- Job: one of the thicker leaves in a pack between a gear housing and its side cover. The pack sets the output bearings' end play and centres the wheel.
- The pack is nominally 0.5 mm: two of these leaves and two of 0.05 mm, which do the fine setting.
- Datum: wheel axis, in the joint face.
- Cover: spigot 261.94 mm, flat face out to 319 mm.
- Housing: an O-ring gland opens in the joint face, out to 266.8 mm; the pack must close it.
- Four M12 screws on a 286 mm circle at 45°, and a 10 mm dowel on that circle at 204°.
- Clamped by about 38 kN per screw; oil and heat up to 115 °C.
- Two per cover, two covers: 8,000 a year.

Two of these leaves and two of 0.05 mm must add up to 0.5 mm, so this one is 0.2 mm thick. DC01 steel strip comes in that gauge and does not creep under the screws: 152 kN over about 23,300 mm² of housing face is only 6.5 MPa.

The outline is laser cut, which needs no tool and leaves the ring flat. The 263 mm bore clears the spigot by 0.5 mm all round, yet covers the outer 1.9 mm of the O-ring's gland. The outside follows the 319 mm face.

All five holes are 13.5 mm. That clears the M12 screws, and clears the dowel widely, so the leaf never disturbs the cover's position.

The model, in build123d:

```python
"""Cover shim."""

from build123d import *

COVER_M = 12
CLEAR = {10: 11, 12: 13.5}
LEAF = 0.2
FLANGE_D = 320
OPENING_D = 262
BOLT_CIRCLE = 286
DOWEL_ANGLE = 204
COVER_BOLTS = PolarLocations(BOLT_CIRCLE / 2, 4, 45).locations
COVER_DOWEL = Rot(Z=DOWEL_ANGLE) * Pos(X=BOLT_CIRCLE / 2)
COVER_SHIM = FLANGE_D - 1, OPENING_D + 1, [*COVER_BOLTS, COVER_DOWEL], CLEAR[COVER_M]


def shim(thickness, outside, bore, holes, hole_d):
    with BuildPart() as part:
        with BuildSketch():
            Circle(outside / 2)
            Circle(bore / 2, mode=Mode.SUBTRACT)
            with Locations(*holes):
                Circle(hole_d / 2, mode=Mode.SUBTRACT)
        extrude(amount=thickness)
    return part.part


result = shim(LEAF, *COVER_SHIM)
```
